Front and rear members are needed for the welded frame under a 3D printer's bed. Lengths are from the member's middle, heights from its mid-height.

- The frame hangs between lift arms 1890 mm apart. Shims of 0 to 6 mm a side take up its welding error.
- Two side tubes of aluminium 6063, 50 wide and 100 mm high, butt against the member's inner face at ±917 mm.
- Seven joists rest on top. At the bed's lowest point an electronics box is 113 mm below them.
- A 120 kg piece may stand near mid-length.
- The rear member's outer face carries a 0.4 kg cable distributor (M4 screws at -600, heights ±36), a tilt sensor (M4 screws at -299 and -241, height 31) and push-in cable anchors at -350, 200 and 750. An anchor needs a 6.2 mm hole and grips 3 mm.
- 40 machines a year, two members each.

Sag matters more than strength here, so the member is a 100 x 50 x 3 mm tube of 6063 standing on edge. That is three times as stiff as the same tube lying flat, and it still passes 13 mm above the electronics box.

If one tube carried the whole 120 kg at mid-span, it would see 1177 N x 1834 mm / 4 / 22,400 mm³ = 24 MPa and sag about 1.9 mm. The joists share the load with the frame's other tubes, so the real sag is smaller.

It is sawn to 1884 mm, which leaves a nominal 3 mm a side for shims, the middle of their range. The 3 mm wall suits the anchors and gives an M4 thread four turns, enough for the light distributor and sensor. The anchor holes are at mid-height, where bending stress is lowest.

The front tube gets the same holes, although it doesn't use them. One drilled part then serves both ends.

The part in FreeCAD (millimetres):

```python
"""Bed end tube."""

import FreeCAD as App
import Part
from FreeCAD import Vector

Y = Vector(0, 1, 0)
SIDES = (-1, 1)  # signs for the two screws of each fitting
ANCHOR_DRILL = 6.2
BED_L = 1890
TUBE_H = 100
TUBE_W = 50
TUBE_WALL = 3
SHIM_T = 3
FRAME_L = BED_L - 2 * SHIM_T
TILT_AT = (-270, 31)
TILT_HOLE = 29
REAR_TIES = (-350, 200, 750)
JUNCTION_X = -600
JUNCTION_HOLE = 36
END_TUBE_TAPS = [Vector(x, TUBE_W / 2, z) for s in SIDES for x, z in ((JUNCTION_X, s * JUNCTION_HOLE), (TILT_AT[0] + s * TILT_HOLE, TILT_AT[1]))]


def drill(shape, points, way, d, depth):
    return shape.cut([Part.makeCylinder(d / 2, depth, p, way) for p in points])


END_TUBE_ANCHORS = [Vector(x, TUBE_W / 2, 0) for x in REAR_TIES]


def bed_tube(length):
    inner_w = TUBE_W - 2 * TUBE_WALL
    inner_h = TUBE_H - 2 * TUBE_WALL
    outer = Part.makeBox(length, TUBE_W, TUBE_H, Vector(-length / 2, -TUBE_W / 2, -TUBE_H / 2))
    inner = Part.makeBox(length, inner_w, inner_h, Vector(-length / 2, -inner_w / 2, -inner_h / 2))
    return outer.cut(inner)


tube = bed_tube(FRAME_L)
tube = drill(tube, END_TUBE_TAPS, -Y, 4, TUBE_WALL)
tube = drill(tube, END_TUBE_ANCHORS, -Y, ANCHOR_DRILL, TUBE_WALL)

result = tube
Part.show(result)
```
